In each stage of a coolant pump a loose PTFE ring seals round the impeller's neck. It must be kept in place, yet stay free to follow the neck. Heights are from the casing floor on which the ring lies.

- Ring: 46 mm across, 1.5 mm thick. It needs 0.4 mm of movement to every side and must not be clamped.
- Impeller: neck 35.2 mm across; the shroud above it turns at 4.2 mm height.
- Casing: 80.6 mm bore up to 3.8 mm height, with a 1.6 mm radius at the floor, then widening to 82.4 mm.
- The next casing's floor closes the room at 20.2 mm. It is 82.2 mm across, with a 2.4 mm radius at its edge.
- A fixed plate, 72 mm across, hangs in the upper part of the room. Up to 80 L/min rises round it.
- The retainer must not work loose in service. Coolant reaches 80 °C.
- We need 30,000 a year.

The retainer is a thin cup over the ring, drawn from 0.6 mm stainless 304.

Its middle is raised. The flat lies 0.5 mm above the ring, and a 45° flank leaves 0.4 mm at the ring's upper edge, so the ring floats but cannot leave its place. The 40 mm hole clears the impeller's neck by 2.4 mm a side. The top of the raised part is at 2.6 mm, which leaves 1.6 mm under the turning shroud.

The cup is 80.68 mm across and sits 0.08 mm tight in the casing's 80.6 mm bore. Its 1.8 mm bottom radius clears the 1.6 mm in the casing. The grip is only about 2 mm high, so I do not rely on it alone: the wall rises to 19.8 mm and ends about 0.6 mm short of the next casing's rounded floor. If the press fit slackens, the cup can climb no further than that.

The thin wall still leaves 3.7 mm all round the 72 mm plate for the flow.

The part in OpenSCAD (millimetres):

```openscad
// Ring retainer.

$fn = 240;

PITCH = 21;
SHELL_T = 0.8;
FOOT_D = 82.2;
FLOOR_HOLE = 40;
RING_D = 46;
RING_T = 1.5;
RING_FLOAT = 0.5;
RING_SIDE = 0.4;
RETAINER_T = 0.6;
RETAINER_D = FOOT_D - 2 * SHELL_T + 0.08;  // tight in the chamber's foot
RETAINER_H = PITCH - SHELL_T - 0.4;        // trapped by the next floor
ARC_STEPS = 12;

function polar(r, angle) = r * [cos(angle), sin(angle)];

function heading(a, b) = atan2(b[1] - a[1], b[0] - a[0]);

// Degrees by which the line a, b, c turns left at b.
function turn_at(a, b, c) = heading(b, c) - heading(a, b);

// The other face of a sheet, t to the left of the line.
function beside(line, t) = [
    for (k = [0 : len(line) - 1])
        let (
            p = line[k],
            dir = k > 0 ? heading(line[k - 1], p) : heading(p, line[1]),
            turn = k > 0 && k < len(line) - 1 ? turn_at(line[k - 1], p, line[k + 1]) : 0,
            q = [p[0], p[1]] + polar(t / cos(turn / 2), dir + 90 + turn / 2)
        )
        len(p) == 3 ? [q[0], q[1], turn > 0 ? p[2] - t : p[2] + t] : q
];

// The arc of radius r that rounds the corner b of the line a, b, c.
function corner(a, b, c, r) =
    let (
        dir = heading(a, b),
        turn = turn_at(a, b, c),
        side = 90 * sign(turn),
        centre = [b[0], b[1]] + polar(r / cos(turn / 2), dir + side + turn / 2)
    )
    [for (i = [0 : ARC_STEPS]) centre + polar(r, dir - side + turn * i / ARC_STEPS)];

// The points of a line; a third number rounds that corner.
function rounded(line) = [
    for (k = [0 : len(line) - 1])
        each len(line[k]) == 3
            ? corner(line[k - 1], line[k], line[k + 1], line[k][2])
            : [line[k]]
];

function reversed(points) = [for (k = [len(points) - 1 : -1 : 0]) points[k]];

module sheet(line, t) {
    polygon(concat(rounded(line), reversed(rounded(beside(line, t)))));
}

RETAINER_LINE = [
    [FLOOR_HOLE / 2, RING_T + RING_FLOAT],
    [RING_D / 2 + RING_SIDE - RING_FLOAT, RING_T + RING_FLOAT, 1.2],
    [RING_D / 2 + RING_SIDE + RING_T, 0, 1.5],
    [RETAINER_D / 2, 0, 1.8],
    [RETAINER_D / 2, RETAINER_H]
];

module retainer() {
    rotate_extrude()
        sheet(RETAINER_LINE, RETAINER_T);
}

retainer();
```
